We need a closed cap for the ends of a palletizing robot's elbow shaft, two per robot and 1,000 a year. It keeps water out of a bearing and covers a nut that turns against it.

Zero is the housing's outer face; measure outward. The housing's bore is Ø79.98 in iron on one side and Ø79.975 in aluminium on the other, and one cap must fit both. The bearing's outer ring stands 6 below the face. On the shaft are a washer, Ø58, up to 8; an M16 nut, 24 across flats, from 8 to 23; and the end of a rod at 24. The housing's face is at least Ø95 across.

The cap comes off only when the elbow is serviced. No screws, please: there is no metal for them. Temperature is 0 to 45 °C.

A plug fit in the bearing's own bore needs no extra machining on the housing. The spigot is Ø80.06, which gives 0.08 of interference in the iron housing and 0.085 in the aluminium one. It is 5.5 long and stops 0.5 short of the bearing's ring.

In the iron housing the cap loosens when cold: 20 °C of cooling costs 80 × 0.000012 × 20 = 0.02, so 0.06 remains at 0 °C.

The cap is turned from 6061 bar in two grips, spigot and hollow first, then the crown, and painted. The hollow follows what turns inside: Ø70 to a height of 12 round the washer, then Ø36 to 26 round the nut. That clears the nut's corners by 4 and the rod's end by 2.

Outside, a collar seats on the housing's face and covers the joint. It is Ø94, with its lowest 3 turned down to Ø86. The crown is 30 high, coned at its edge, with 4 over the rod.

The cap is taken off by that step. If the full Ø94 lay flat on the housing, a lever would find only the 0.5 chamfer at the collar's edge, which is too small. The step leaves a gap 3 high and 4 deep for two levers, opposite each other. The seat round the joint is 1.7 wide, between the 0.8 lead-in of the housing's bore and the chamfer at Ø86. On the iron housing, which is the head of the balancer, the levers go in square to the balancer's tube, because toward the tube the housing rises only 10 from the cap.

The part in build123d (millimetres):

```python
"""Elbow cap. Z points outward; the housing's outer face, the brief's zero, is at Z = 244."""

import math
from collections import namedtuple
from build123d import *

PLATE_Z = 200
LEAD_IN = 0.8
WARM_FIT, CAP_FIT = 0.025, 0.085  # interference on a bearing's ring in aluminium, and on caps that nothing else holds
PLATE_BEARING = (50, 80, 16)
PLATE_HALF, CAP_SEAT = 38, 6


def spots(place, points, z=0.0):
    return [place * Pos(x, y, z) for x, y in points]


def outline(*nodes):
    """A face, anticlockwise round circles (x, y, r) and corners (x, y, 0, fillet)."""
    runs = []
    for a, b in zip(nodes, nodes[1:] + nodes[:1]):
        way = Vector(b[:2]) - Vector(a[:2])
        out = way.normalized().rotate(Axis.Z, -math.degrees(math.acos((a[2] - b[2]) / way.length)))
        runs.append([Vector(a[:2]) + out * a[2], Vector(b[:2]) + out * b[2], out.rotate(Axis.Z, 90)])
    for k, node in enumerate(nodes):
        if len(node) == 4:
            back = node[3] * math.tan(math.radians(runs[k - 1][2].get_angle(runs[k][2])) / 2)
            runs[k - 1][1] -= runs[k - 1][2] * back
            runs[k][0] += runs[k][2] * back
    edges = []
    for k, (start, end, _) in enumerate(runs):
        if (start - runs[k - 1][1]).length > 1e-6:
            edges.append(Edge.make_tangent_arc(runs[k - 1][1], runs[k - 1][2], start))
        edges.append(Edge.make_line(start, end))
    return Face(Wire(edges))


def rounded(*corners):
    """A face through corners (x, y, fillet)."""
    return outline(*[(x, y, 0, r) for x, y, r in corners])


def panel(x0, y0, x1, y1, r):
    return rounded((x0, y0, r), (x1, y0, r), (x1, y1, r), (x0, y1, r))


def spun(face, place=Pos()):
    """A section (radius, height) turned about Z, and placed."""
    with BuildPart() as body:
        revolve(Plane.XZ * face, Axis.Z)
    return place * body.part


def pilot_hole(cut):
    """Diameter and full depth of the drill for a hole, or of the one that goes before a tap or reamer."""
    if cut.kind == "drill":
        return cut.d, cut.depth + 0.5
    if cut.kind == "tap":
        return round(cut.d - cut.pitch + 0.01, 1), cut.depth + 3 * cut.pitch
    return round(cut.d) - (0.2 if cut.d <= 13 else 0.5), cut.depth + 0.6


def swept(cut):
    """The room that one cut clears."""
    if isinstance(cut.d, tuple):
        w, h = cut.d
        face = panel(-w / 2, -h / 2, w / 2, h / 2, 12 if cut.kind == "recess" else 0)
        return Solid.extrude(face, (0, 0, cut.depth + 1))
    r, deep = cut.d / 2, -cut.depth
    if cut.kind in ("face", "spot"):
        points = [(0, 0), (r, 0), (r, cut.depth + 1), (0, cut.depth + 1)]
    elif cut.kind == "spigot":
        points = [(r, deep), (cut.rough / 2, deep), (cut.rough / 2, 0), (r - LEAD_IN, 0), (r, -LEAD_IN)]
    elif cut.kind == "seat":
        points = [(0, deep), (r, deep), (r, -LEAD_IN), (r + LEAD_IN, 0), (0, 0)]
    else:
        mouth = [(r, -0.5), (r + 0.5, 0), (0, 0)] if cut.kind == "ream" else [(r, 0.5), (0, 0.5)]
        points = [(0, deep), (r, deep), *mouth]
        if not cut.through:
            core, full = pilot_hole(cut)
            points[:1] = [(0, -full - 0.3 * core), (core / 2, -full), *[(core / 2, deep)] * (core < cut.d)]
    return spun(rounded(*[(x, z, 0) for x, z in points]))


def machine(cuts):
    for cut in cuts:
        with Locations(*spots(cut.place, cut.points)):
            add(swept(cut), mode=Mode.SUBTRACT)


Turned = namedtuple("Turned", "start outside inside chamfer", defaults=((), 0.5))


def contour(piece, inside=False):
    """Points (radius, z) along steps (d, to z) and cones (d, d, to z); each edge that stands out is chamfered."""
    z, points, sign = piece.start, [], -1 if inside else 1
    for step in (piece.inside if inside else piece.outside) or [(0, piece.outside[-1][-1])]:
        points += [p for p in ((step[0] / 2, z), (step[-2] / 2, step[-1])) if p not in points[-1:]]
        z = step[-1]
    ends = [(points[0][0] - 9 * sign, points[0][1]), *points, (points[-1][0] - 9 * sign, points[-1][1])]
    out = []
    for a, (r, z), b in zip(ends, points, ends[2:]):
        if r and a[1] == z and b[0] == r and (c := min(piece.chamfer, sign * (r - a[0]) / 2)) > 0.1:
            out += [(r - sign * c, z), (r, z + c)]
        elif r and b[1] == z and a[0] == r and (c := min(piece.chamfer, sign * (r - b[0]) / 2)) > 0.1:
            out += [(r, z - c), (r - sign * c, z)]
        else:
            out.append((r, z))
    return out


def half_section(piece):
    with BuildSketch(Plane.XZ) as sketch:
        Polygon(*contour(piece), *contour(piece, True)[::-1], align=None)
    return sketch.sketch


PLATE_OUT = PLATE_Z + PLATE_HALF
# The step to 86 lets two levers in under the collar, to take the cap off.
ELBOW_CAP = Turned(PLATE_OUT + 0.5, [(PLATE_BEARING[1] - WARM_FIT + CAP_FIT, PLATE_OUT + CAP_SEAT), (86, 247), (94, 266), (94, 84, 274)], [(70, 256), (36, 270), (0, 274)])
piece = ELBOW_CAP
cuts = ()

with BuildPart() as body:
    revolve(half_section(piece), Axis.Z)
    machine(cuts)

result = body.part
```
